- Job: the test piece that shows a solar cell maker's lab the quality of one silicon ingot.
- Nest, from its centre: four locating faces at 78.375 mm, square to each other, and corner reliefs for arcs of 105 mm radius. Widths and arc diameter may vary by ±0.25 mm.
- Table: flat and insulating, with vacuum under the back.
- Four-point probe on the front, 1 mm spacing: the bulk formula must hold within 2%, more than 20 mm from the edge.
- Infrared passes through the thickness; the path must be even within 2%. The lab polishes its own spot.
- Handling: 20 N in the middle while held by two opposite edges.
- Mass: 260 g at most.
- Storage: slid by hand in and out of a soft film bag, 0.1 mm thick, which it mustn't cut.
- Quantity: 2,000 a year.

The piece has to be the ingot's own crystal silicon, so it is sawn from a squared crystal and ground on both faces.

Thickness settles the rest. With 1 mm probe spacing, the bulk formula reads 3.1% high on a 3 mm slice and 1.3% high at 4 mm. At 5 mm the mass would be about 285 g, over the limit. So it is 4 mm thick and weighs 228 g. Pressed with 20 N, it sees (20 × 156.75 / 4) / (156.75 × 4² / 6) = 1.9 MPa averaged across the width, which is little for ground silicon.

The outline is a 210 mm circle cut by a 156.75 mm square. This fits the nest and leaves flats 139.7 mm long for locating. The corner arcs are simply what squaring leaves of the round crystal.

Both faces are plain and parallel, for the vacuum table and an even light path. A 0.3 mm chamfer runs round both rims, since a sharp silicon edge chips and would cut the bag.

CAD program (FreeCAD, mm):

```python
"""Slice."""

import FreeCAD as App
import Part
from FreeCAD import Vector

FLATS = 156.75
INGOT_D = 210
THICK = 4
CHAMFER = 0.3  # keeps both rims from chipping

ingot = Part.makeCylinder(INGOT_D / 2, THICK)
square = Part.makeBox(FLATS, FLATS, THICK, Vector(-FLATS / 2, -FLATS / 2, 0))
piece = ingot.common(square)

rims = [e for e in piece.Edges if e.BoundBox.ZLength < THICK / 2]
piece = piece.makeChamfer(CHAMFER, rims)

result = piece
Part.show(result)
```
